Backbone of a robot fish's flooded tail, holding the motors of two upright hinges. Datum: front hinge axis, mid-height; x aft, z up, mm.
- Front motor: axis x 0, 15 from its case's front end; case 65 × 30, 33 deep below the ears; ear holes 73 × 14.
- Rear motor: axis x 106, 10.1 from its case's rear end; case 40.4 × 20, 26.7 deep; ear holes 49.5 × 10.
- Both pairs of ears rest at z 9. Ear holes are 4.4.
- Under each motor, in line with its shaft, a hinge pin with an M4 thread, 6 long; shoulders at z −30.4 and −24.4.
- Two fairing halves: their bosses end at y ±11, M3 at x 30, z −30 and x 63, z −14.
- Cable joint: M3 at x 63, z 1, right side.
- Side load 15 N at x 262.
- Pool water. Ten a year.

What matters most is that each pin is in line with its motor's shaft, or the hinge binds. So I mill one piece from 6061 bar. The pins' threads and the motors' locating seats are cut in the same set-up. The seats, 4.3 mm and 2.5 deep, take hollow dowels in two opposite ear holes of each motor. Plain screws in 4.4 mm holes would let it shift.

The bar is 22 mm wide, to meet the fairings' bosses, and 148 long. Two bays, open at the sides, take the motors with 0.5 mm of play at each end. The cases may be wider than the bar, and water reaches them.

Under the bays a floor of 6.1 mm remains, enough for the pins' threads. It also carries the side load: 15 × 262 = 3,930 N mm on 6.1 × 22² / 6 = 492 mm³ is 8 MPa.

The front fairing screws lie at the height of the floor's underside, so a lug reaches down to z −36 there.

CAD program (CadQuery, mm):

```python
"""Tail frame."""

import cadquery as cq

SIDES = (-1, 1)  # left, right
SERVO_L = 40.4
SERVO_HOLES = (49.5, 10)
SERVO_DOWN = 26.7
SERVO_AXIS = 10.1
SERVO_MID = SERVO_AXIS - SERVO_L / 2
SERVO_PLAY = 0.5
EAR_TAP = 9
SERVO_SCREWS = [(SERVO_MID + a * SERVO_HOLES[0] / 2, b * SERVO_HOLES[1] / 2) for a in SIDES for b in SIDES]
REAM_STOCK, REAM_ROOM = 0.2, 0.5  # a reamed blind hole is drilled this much smaller and deeper
EAR_SEAT = (4.3, 2.5)
SLEEVED_EARS = (0, 3)
HORN_TOP = 17
SERVO_BAY, SERVO_FLOOR = (SERVO_AXIS - SERVO_L - SERVO_PLAY, SERVO_AXIS + SERVO_PLAY), -SERVO_DOWN - 0.6
ROOT_L = 65
ROOT_HOLES = (73, 14)
ROOT_DOWN = 33
ROOT_AXIS = 15
ROOT_HORN_TOP = 23
ROOT_SCREWS = [(ROOT_AXIS - ROOT_L / 2 + a * ROOT_HOLES[0] / 2, b * ROOT_HOLES[1] / 2) for a in SIDES for b in SIDES]
FORK_GAP = 52
BUSH = (6, 8, 4, 12, 1)  # bore, housing, length, flange, its thickness
FORK_PLAY = 0.6  # on each side of the bush; the horn alone sets the height
PIN_THREAD = (4, 6)
POST_END = 18.5
TAIL_LINK = 106
FAIRING_SCREWS = [(30, -30), (63, -14)]
EAR_Z = FORK_GAP / 2 - HORN_TOP
HULL_FORK_GAP = 2 * (EAR_Z + ROOT_HORN_TOP)
FRAME_W, FRAME_ENDS, FRAME_SIDE_TAP = 22, (-23.5, TAIL_LINK + POST_END), 6.5
FRAME_BAYS = [(-ROOT_AXIS - SERVO_PLAY, ROOT_L - ROOT_AXIS + SERVO_PLAY, EAR_Z - ROOT_DOWN - 0.3), (TAIL_LINK + SERVO_BAY[0], TAIL_LINK + SERVO_BAY[1], EAR_Z + SERVO_FLOOR)]  # from, to, floor
FRAME_LOWS = [BUSH[4] + FORK_PLAY - gap / 2 for gap in (HULL_FORK_GAP, FORK_GAP)]  # the pins' seats
FRAME_KEEL, FRAME_STEP = (22, 38, -36), 70  # a lug for the fairings' front screws: from, to, underside
FRAME_EAR_SCREWS = [(-u, y) for u, y in ROOT_SCREWS] + [(TAIL_LINK + u, y) for u, y in SERVO_SCREWS]
SPLICE_AT = (63, 1)

FRAME_SLEEVE_SPOTS = [FRAME_EAR_SCREWS[first + k] for first in (0, len(ROOT_SCREWS)) for k in SLEEVED_EARS]
FRAME_SIDE_HOLES = [(x, side, z) for x, z in FAIRING_SCREWS for side in SIDES] + [(SPLICE_AT[0], 1, SPLICE_AT[1])]

(front, rear), (root_low, tip_low), (start, end, keel) = FRAME_ENDS, FRAME_LOWS, FRAME_KEEL
bar = (
    cq.Workplane("XZ")
    .polyline([(front, EAR_Z), (front, root_low), (start, root_low), (start, keel), (end, keel), (end, root_low), (FRAME_STEP, root_low), (FRAME_STEP, tip_low),
               (rear, tip_low), (rear, EAR_Z)])
    .close()
    .extrude(FRAME_W / 2, both=True)
)
for a, b, floor in FRAME_BAYS:
    bay = cq.Workplane("XY", origin=((a + b) / 2, 0, floor)).box(b - a, FRAME_W, EAR_Z - floor, centered=(True, True, False))
    bar = bar.cut(bay)

bar = (
    bar.copyWorkplane(cq.Workplane("XY", origin=(0, 0, EAR_Z)))
    .pushPoints(FRAME_EAR_SCREWS)
    .hole(3, EAR_TAP)
    .pushPoints(FRAME_SLEEVE_SPOTS)
    .hole(EAR_SEAT[0], EAR_SEAT[1])
    .pushPoints(FRAME_SLEEVE_SPOTS)
    .hole(EAR_SEAT[0] - REAM_STOCK, EAR_SEAT[1] + REAM_ROOM)
    .copyWorkplane(cq.Workplane("XY"))
    .pushPoints([(0, 0), (TAIL_LINK, 0)])
    .hole(PIN_THREAD[0], -root_low)
)
for x, side, z in FRAME_SIDE_HOLES:
    tap = cq.Workplane("XZ", origin=(x, side * FRAME_W / 2, z)).circle(3 / 2).extrude(side * FRAME_SIDE_TAP)
    bar = bar.cut(tap)

result = bar
```
